- Two of these close the belt boxes on a robot's fork, against dust. Datum: the bend axis; x backward, z up.
- The box's flat rim follows arcs joined by tangents, as centre and radius: (0, 0) 52; (190, -324) hollow 300; (354, -6) 18; (354, 60) 18; (186, -22) 100. It is 9 wide.
- M4 threads, 9 deep, at (-27, ±39), (-47.5, 0), (110, 63.5), (110, -29), (194, 73.5), (194, -19.5), (280, 73.5), (280, -19.5), (367.5, 27).
- A foam gasket, 3 thick, lies on the rim and has 5 mm holes there. It must end up 2 thick, and then presses with about 30 kPa.
- Mass this far out on the arm is costly.
- Taken off to tension belts; 800 a year.

The foam is so soft that a fitter can't feel when it is squeezed enough. I let the screws decide: each has a shoulder of 5 mm, 4 long, that stops on the rim. With a cover of 2 mm, the gasket is left at exactly 2. The holes are 5.5, to pass the shoulders.

Is 2 mm stiff enough? The widest gap between screws is 139 mm, where the foam pushes with 9 × 139 × 0.03 = 38 N. Counting only 50 mm of the width as a beam, the sheet bows by about half a millimetre, so the foam stays squeezed all along.

5052 aluminium keeps the weight down and doesn't rust where paint chips. The outline is the rim's plus 0.5, which covers the foam's edge.

It is laser-cut. At 425 mm it is too long for our tumbler, so its outer edges are broken by 0.5 on both faces before painting.

The model, in CadQuery:

```python
"""Cheek cover, drawn lying flat from the bend axis: x runs backward, y is the brief's z, and the thickness is along z."""

import math
import cadquery as cq

EDGE_BREAK = 0.5  # on open cut edges of pieces that are not tumbled
CLEAR = {3: 3.4, 4: 4.5, 5: 5.5, 6: 6.6, 8: 9, 10: 11, 12: 13.5, 16: 18}
O = (0, 0)


def polar(r, angle, at=O):
    return at[0] + r * math.cos(math.radians(angle)), at[1] + r * math.sin(math.radians(angle))


def grown(arcs, by):
    return [(u, v, r + by) for u, v, r in arcs]


def sweeps(arcs):
    """Each arc of an outline with the angles at which it starts and ends."""
    normals = [math.degrees(math.atan2(b[1] - a[1], b[0] - a[0]) - math.acos((a[2] - b[2]) / math.dist(a[:2], b[:2]))) for a, b in zip(arcs, arcs[1:] + arcs)]
    return [((u, v), r, a, a + ((b - a) % 360 if r > 0 else -((a - b) % 360))) for (u, v, r), a, b in zip(arcs, normals[-1:] + normals, normals)]


def sketch(arcs):
    runs = [[polar(r, t, at) for t in (a, (a + b) / 2, b)] for at, r, a, b in sweeps(arcs)]
    start, middle, end = runs[0]
    outline = cq.Workplane("XY").moveTo(*start).threePointArc(middle, end)
    for start, middle, end in runs[1:]:
        outline = outline.lineTo(*start).threePointArc(middle, end)
    return outline.close()


SCREW_SHOULDER_D = 5
CHEEK = [(0, 0, 52), (190, -324, -300), (354, -6, 18), (354, 60, 18), (186, -22, 100)]
CHEEK_COVER = grown(CHEEK, 0.5)
CHEEK_SCREWS = [polar(47.5, a) for a in (125, 180, 235)] + [(110, 63.5), (110, -29), (194, 73.5), (194, -19.5), (280, 73.5), (280, -19.5), (367.5, 27)]

THIN_SHEET = 2

cover = (
    sketch(CHEEK_COVER)
    .extrude(THIN_SHEET)
    .faces("|Z")
    .edges()
    .chamfer(EDGE_BREAK)
    .faces(">Z")
    .workplane(origin=(0, 0, 0))
    .pushPoints(CHEEK_SCREWS)
    .hole(CLEAR[SCREW_SHOULDER_D])
)

result = cover
```
